- Holds the front of the wearer's shin to a powered leg brace. The leg enters from behind and straps close round the calf.
- Datum: centre of the shell's front.
- A support arm meets the front from outside, with two M4 screws side by side at ±10 mm. A curved backing plate, 44 mm high, clamps from inside.
- Two 50 mm straps, at heights ±37 mm, are each riveted to the side nearest the brace by two 4 mm rivets, 22 mm apart vertically. Their free ends close on hook tape glued to the outside of the other side.
- The shin is up to 95 mm wide. Liner and tape take 7 mm on each side.
- Load: 80 N m at the knee, 124 mm above, pulls up to 650 N through the straps.
- It is wiped clean between wearers and must suit either leg.
- 120 a year.

The shell is an open U bent hot over a form from 3 mm ABS sheet. ABS wipes clean, and a simple form is cheap enough for 120 a year.

The flat blank is about 211 × 140 mm. Bent, it is 120 mm wide outside and 114 mm inside, which takes the 95 mm shin and 14 mm of lining with 5 mm to spare. The corners have a 45 mm outside radius, to follow the shin. The sides run 67 mm back.

A height of 140 mm leaves 8 mm beyond each strap. The load splits between the two sides, 325 N each, so the four rivets carry about 81 N apiece. Over 4 × 3 mm that is 7 MPa, low for ABS.

The holes are symmetrical about mid-height, so the same shell turns over to fit the other leg.

The model, in FreeCAD:

```python
"""Cuff shell.

The origin is on the outer face of the side without rivets, at its rear edge and mid-height.
x runs forward, y along the height and z across to the riveted side; the centre of the front is at (67, 0, 60).
"""

import math
import FreeCAD as App
import Part
from FreeCAD import Vector

CLEAR = {2: 2.2, 2.5: 2.9, 3: 3.4, 4: 4.5, 5: 5.5, 6: 6.6, 8: 9}
RIVET_HOLE = 4.2
STRAP_RIVETS = (-11, 11)
CUFF_HALF = 60
CUFF_FRONT = -72
CUFF_R = 45
CUFF_STRAPS = (-37, 37)
CUFF_SCREWS = (-10, 10)

CUFF_RIVET_Y, CUFF_END = -16, -5
CUFF_RIVETS = [z + y for z in CUFF_STRAPS for y in STRAP_RIVETS]

t, width, corner = 3, 140, 12
front = CUFF_END - CUFF_FRONT


def cuff_path(inset):
    """The corners of the U and the middles of its bends, at the low edge of the shell."""
    x, r = front - CUFF_R, CUFF_R - inset
    low, high = CUFF_R, 2 * CUFF_HALF - CUFF_R
    d = r * math.sqrt(0.5)
    places = [
        (0, inset),
        (x, inset),
        (x + d, low - d),
        (front - inset, low),
        (front - inset, high),
        (x + d, high + d),
        (x, 2 * CUFF_HALF - inset),
        (0, 2 * CUFF_HALF - inset),
    ]
    return [Vector(px, -width / 2, pz) for px, pz in places]


def path_edges(p):
    return [
        Part.LineSegment(p[0], p[1]).toShape(),
        Part.Arc(p[1], p[2], p[3]).toShape(),
        Part.LineSegment(p[3], p[4]).toShape(),
        Part.Arc(p[4], p[5], p[6]).toShape(),
        Part.LineSegment(p[6], p[7]).toShape(),
    ]


outer, inner = cuff_path(0), cuff_path(t)
edges = path_edges(outer)
edges.append(Part.LineSegment(outer[-1], inner[-1]).toShape())
edges += path_edges(inner[::-1])
edges.append(Part.LineSegment(inner[0], outer[0]).toShape())
profile = Part.Face(Part.Wire(edges))
shell = profile.extrude(Vector(0, width, 0))

end_corners = [e for e in shell.Edges if abs(e.CenterOfMass.x) < 0.01 and e.Length < t + 0.01]
shell = shell.makeFillet(corner, end_corners)

holes = [
    Part.makeCylinder(CLEAR[4] / 2, t + 2, Vector(front - t - 1, 0, CUFF_HALF + z), Vector(1, 0, 0))
    for z in CUFF_SCREWS
]
holes += [
    Part.makeCylinder(RIVET_HOLE / 2, t + 2, Vector(CUFF_END - CUFF_RIVET_Y, y, 2 * CUFF_HALF - t - 1))
    for y in CUFF_RIVETS
]

result = shell.cut(holes)
Part.show(result)
```
